When one of two fan-cooled modules stops, the other's air must not blow back through it, so a non-return flap hangs behind each module's air holes; it has to open fully at under 20 Pa and close by itself, and 6,000 are needed a year. It hangs on a level 1.5 mm wire, between tabs 128 mm apart, and the perforated plate's rear face is 1.4 mm in front of the wire's axis. Measured from that axis and the middle of the bay, the 5 mm square holes fill a field 119 wide from 1.7 to 30.7 mm down, except in the middle, where they end 18.7 down and the nearest lower ones begin 24.5 to each side, because a connector 45 wide, with its top 20.7 down, passes through there.

Low weight decides the material: aluminium 5052-H32, 0.3 mm thick. The leaf weighs 2.75 g over 3,420 mm², so 0.027 N / 0.00342 m² = 8 Pa holds it level. Its weight brings it back almost to the plate: the leaf lies 1.05 mm in front of the wire's axis and its centre of mass 14.1 mm below, so in still air it hangs atan(1.05 / 14.1) = 4° open, with its lower edge 2.5 mm off the plate. From there 8 × 1.05 / 14.1 = 0.6 Pa of the other module's air shuts it.

The flap is blanked in one stroke, and its upper edge is then curled round a mandrel, so the hinge needs no piece but the wire. The curl has an inner radius of 0.9 against the wire's 0.75 and turns 270°. With its 0.4 tail it leaves a 0.5 mm gap, too narrow for the wire to escape.

Once shut, the leaf lies 0.2 mm behind the plate. At 127 wide it has 0.5 mm at each end. It reaches 31.4 down, 0.7 past the lowest holes. A notch 47 wide, starting 19.4 down, clears the connector by 1 mm at the sides and 1.3 above, and still laps the holes around it by 0.7 to 1 mm.

The model, in OpenSCAD:

```openscad
// Flap.

$fn = 96;

PLUG_Z = 15;
PLUG_WINDOW = [47, 11];
AIR_HOLE = 5;
AIR_PITCH = 6;
AIR_Z = [for (j = [0:4]) PLUG_Z + AIR_PITCH * (j - 0.5)];
AXLE_Z = 40.2;
FLAP_T = 0.3;
FLAP_R = 0.9;
FLAP_CURL = 270;
FLAP_TAIL = 0.4;
FLAP_W = 127;
FLAP_LAP = 0.7;
FLAP_CORNER = 1;
FLAP_L = AXLE_Z - AIR_Z[0] + AIR_HOLE / 2 + FLAP_LAP;
FLAP_NOTCH = AXLE_Z - AIR_Z[2] + AIR_HOLE / 2 + FLAP_LAP;  // from the axle down to the notch for the socket

eps = 0.01;

function arc(r, angles) = [for (a = angles) r * [cos(a), sin(a)]];

// Side view: leaf, curl and tail as one bent strip
module section() {
    step = 360 / $fn;
    polygon(concat(
        arc(FLAP_R + FLAP_T, [0:step:FLAP_CURL]),
        [[FLAP_TAIL, -FLAP_R - FLAP_T], [FLAP_TAIL, -FLAP_R]],
        arc(FLAP_R, [FLAP_CURL:-step:0]),
        [[FLAP_R, -FLAP_L - eps], [FLAP_R + FLAP_T, -FLAP_L - eps]]
    ));
}

// Front view, open above the curl so that only the lower corners are rounded
module outline() {
    top = FLAP_R + FLAP_T + 2 * FLAP_CORNER;
    offset(r = FLAP_CORNER) offset(delta = -FLAP_CORNER)
        polygon([
            [-FLAP_W / 2, top],
            [FLAP_W / 2, top],
            [FLAP_W / 2, -FLAP_L],
            [PLUG_WINDOW[0] / 2, -FLAP_L],
            [PLUG_WINDOW[0] / 2, -FLAP_NOTCH],
            [-PLUG_WINDOW[0] / 2, -FLAP_NOTCH],
            [-PLUG_WINDOW[0] / 2, -FLAP_L],
            [-FLAP_W / 2, -FLAP_L]
        ]);
}

// Hangs by its curl on the x axis. A module's air lifts it; its weight and the other module's air shut it
intersection() {
    rotate([90, 0, 90])
        linear_extrude(FLAP_W + 2 * eps, center = true)
            section();
    rotate([90, 0, 0])
        linear_extrude(2 * (FLAP_R + FLAP_T + eps), center = true)
            outline();
}
```
